- The moving half of a folding joint in a drone's arm; it swings 90° down by hand.
- Datum: arm axis at the plane where the two halves meet, arm open; outboard is positive.
- Arm: carbon tube, 40 mm outside, starting at 9, with a 4.1 cross hole at 34.
- Fold pin: 6 mm, level, at 4 and 32 below the axis, in two flanged bushes 8 mm outside with 1 mm flanges. The fork round them is 18.2 wide.
- Latch: a hook turns about an upright axis at −9. It pulls inboard with an arc of radius 15.2, whose centre, when locked, is 0.9 to the right of the hook's axis as one looks outboard. It sweeps out to 18.5, between 24 and 30 above the arm's axis.
- Rest for the hanging arm: a pad 16 wide on the other half, facing down 28 below the axis, from −18 to −6.
- Leads need a 34 mm bore. An 8 mm hose runs 36 below the axis in clips at −81 and 231; between them it is loose and passes round the underside of the joint.
- Loads: 94 N m upward about the pin in flight; 500 N on the latch in a hard landing.
- Spray and dust; 1,800 a year.

In flight the end face presses on its partner, and the pin pulls with at most 94 / 0.032 = 2.9 kN. The tongue is 16 mm wide, and its eye keeps 4 mm of metal round the bushes: 2,900 / (2 × 4 × 16) = 23 MPa.

I mill the piece from an extruded 6061-T6 section, since barrel, flange and keel all run along the arm. The bore grips 59 mm of tube with a 1.5 mm slit, two M3 screws and a cross bolt. The ears stop 1.5 mm short of the hose.

Below the eye the tongue runs on as a heel, 54 mm under the axis. When the arm hangs, the heel's face turns level and meets the whole pad.

On top stands a tab 12 mm wide. Its back is curved to the hook, so the latch presses on a surface and not on an edge.

The part in CadQuery (millimetres):

```python
"""Outer hinge, drawn with the arm open. x runs outboard from the drone's centre, so the brief's datum is at x = 493; z is up from the arm's axis."""

import math
import cadquery as cq

FOLD_X = 497
FOLD_Z = -32
CLEAR = {3: 3.4, 4: 4.5, 5: 5.5, 6: 6.6}  # clearance holes; each screw that goes into a metal thread without a lock nut gets thread locker
TUBE_D = 40
HINGE_D = 46
HINGE_FLAT = 22.5
HINGE_VOID = 34
KEEL_HALF = 18
POST_HALF = 6
POST_TOP = 30
FLANGE_R, VOID_CHAMFER = 9, 1.5  # each half ends in a square flange; the leads slide over its chamfer
JOINT_X, OUTER_END, TUBE_START = 493, 561, 502
EYE_R = 8
HEEL_Z = -54
TONGUE_HALF = 8
BUSH_D = 8
EAR_HALF, EAR_Z, EAR_SCREW_Z, EAR_L, EAR_SCREW_IN, SLIT = 8, -30.5, -26.2, 33, (7, 26), 1.5
OUTER_BOLT_X = 527
OUTER_SAW_X = 536
SAW_D, SAW_DROP = 40, 6.5  # the slitting saw, and its axis under the ears
LATCH_X = 484
TAB_BACK = 499.5
TAB_TOP = 29.6
CAM_GRIP_R = 15.2
CAM_THROW = 0.9


def outline(points):
    """A polygon with rounded corners; a point's third number is its own radius."""
    corners = [p[:2] for p in points]
    sketch = cq.Sketch().polygon(corners + corners[:1])
    for p in points:
        if len(p) > 2:
            sketch.reset().vertices(cq.selectors.NearestToPointSelector((*p[:2], 0))).fillet(p[2])
    return sketch.reset()


def block(x0, x1, y0, y1, z0, z1):
    return cq.Workplane("XY").box(x1 - x0, y1 - y0, z1 - z0, centered=False).translate((x0, y0, z0))


HINGE_FLOOR = -HINGE_D / 2
START = FOLD_X - 10


def hinge_blank():
    """The extruded profile that the half is cut from; behind the flange it is milled to a round barrel."""
    length = OUTER_END - START
    barrel = (
        cq.Workplane("YZ", origin=(START, 0, 0))
        .circle(HINGE_D / 2)
        .extrude(length)
        .intersect(block(START, OUTER_END, -HINGE_FLAT, HINGE_FLAT, -HINGE_D, HINGE_D))
    )
    keel = block(START, OUTER_END, -KEEL_HALF, KEEL_HALF, HEEL_Z - 1, 0)
    shoulders = block(START, TAB_BACK, -HINGE_FLAT, HINGE_FLAT, 0, HINGE_D / 2).edges("|X and >Z").fillet(FLANGE_R)
    post = block(START, TAB_BACK, -POST_HALF, POST_HALF, 0, POST_TOP + 1)
    void = cq.Workplane("YZ", origin=(START, 0, 0)).circle(HINGE_VOID / 2).extrude(length)
    return barrel.union(keel).union(shoulders.union(post)).cut(void)


def outer_corners():
    """The outer half seen from the side: tab, the eye with 4 mm all round its bush, heel and clamp ears."""
    ear, nose, flat = OUTER_END - EAR_L, FOLD_X - EYE_R, EYE_R * math.tan(math.radians(22.5))
    neck = flat + JOINT_X - nose
    return [(JOINT_X, TAB_TOP), (JOINT_X, FOLD_Z + neck, 3.2), (nose, FOLD_Z + flat, EYE_R - 0.01), (nose, FOLD_Z - flat, EYE_R - 0.01), (JOINT_X, FOLD_Z - neck, 3.2), (JOINT_X, HEEL_Z),
            (FOLD_X + 4, HEEL_Z, 4), (FOLD_X + 16, HINGE_FLOOR, 6.5), (ear - 7, HINGE_FLOOR, 6.5), (ear, EAR_Z), (OUTER_END, EAR_Z), (OUTER_END, TAB_TOP)]


def countersink(d, at, along):
    """A 90 degree mouth of d at the start of a hole."""
    return cq.Workplane(obj=cq.Solid.makeCone(d / 2, 0, d / 2, cq.Vector(*at), cq.Vector(*along)))


def socket_bore():
    r = TUBE_D / 2 + 0.03
    return (
        cq.Workplane("XZ")
        .polyline([(TUBE_START, 0), (OUTER_END, 0), (OUTER_END, r + 0.6), (OUTER_END - 0.6, r), (TUBE_START, r)])
        .close()
        .revolve(360, (0, 0, 0), (1, 0, 0))
    )


def clamp_holes(d):
    """Clearance in the near ear, thread in the far one."""
    screws = cq.Workplane("XZ").pushPoints([(OUTER_END - x, EAR_SCREW_Z) for x in EAR_SCREW_IN])
    clearance = screws.circle(CLEAR[d] / 2).extrude(-EAR_HALF, combine=False)
    thread = screws.circle(d / 2).extrude(EAR_HALF, combine=False)
    return clearance, thread


def saw_cut(x0, x1, ear_z):
    """The clamping slit, as the saw leaves it on its way from x0 to x1."""
    return (
        cq.Workplane("XZ", origin=((x0 + x1) / 2, 0, ear_z - SAW_DROP))
        .slot2D(x1 - x0 + SAW_D, SAW_D)
        .extrude(SLIT / 2, both=True)
    )


def cross_hole(d, x, z):
    return cq.Workplane("XZ", origin=(x, 0, z)).circle(d / 2).extrude(HINGE_D, both=True)


TAB_R, TAB_CENTRE = CAM_GRIP_R + 0.02, (LATCH_X, -CAM_THROW)  # the tab's back is curved to the cam, which presses on it when it is locked


def make_outer_hinge():
    side = cq.Workplane("XZ").placeSketch(outline(outer_corners())).extrude(HINGE_D, both=True)
    behind_tab = (
        cq.Workplane("XY", origin=(*TAB_CENTRE, HINGE_D / 2))
        .circle(TAB_R + 4)
        .circle(TAB_R)
        .extrude(POST_TOP - HINGE_D / 2)
    )
    half = hinge_blank().intersect(side).cut(behind_tab)
    half = half.cut(socket_bore())
    half = half.cut(countersink(HINGE_VOID + 2 * VOID_CHAMFER, (JOINT_X, 0, 0), (1, 0, 0)))
    half = half.cut(block(START, OUTER_END, TONGUE_HALF, HINGE_D, HEEL_Z - 1, HINGE_FLOOR))
    half = half.cut(block(START, OUTER_END, -HINGE_D, -TONGUE_HALF, HEEL_Z - 1, HINGE_FLOOR))
    half = half.cut(saw_cut(OUTER_SAW_X, OUTER_END + SAW_D, EAR_Z))
    for holes in clamp_holes(3):
        half = half.cut(holes)
    half = half.cut(cross_hole(4.1, OUTER_BOLT_X, 0))
    half = half.cut(cross_hole(BUSH_D, FOLD_X, FOLD_Z))
    for s in (1, -1):
        half = half.cut(countersink(BUSH_D + 0.6, (FOLD_X, s * TONGUE_HALF, FOLD_Z), (0, -s, 0)))
    return half


result = make_outer_hinge()
```
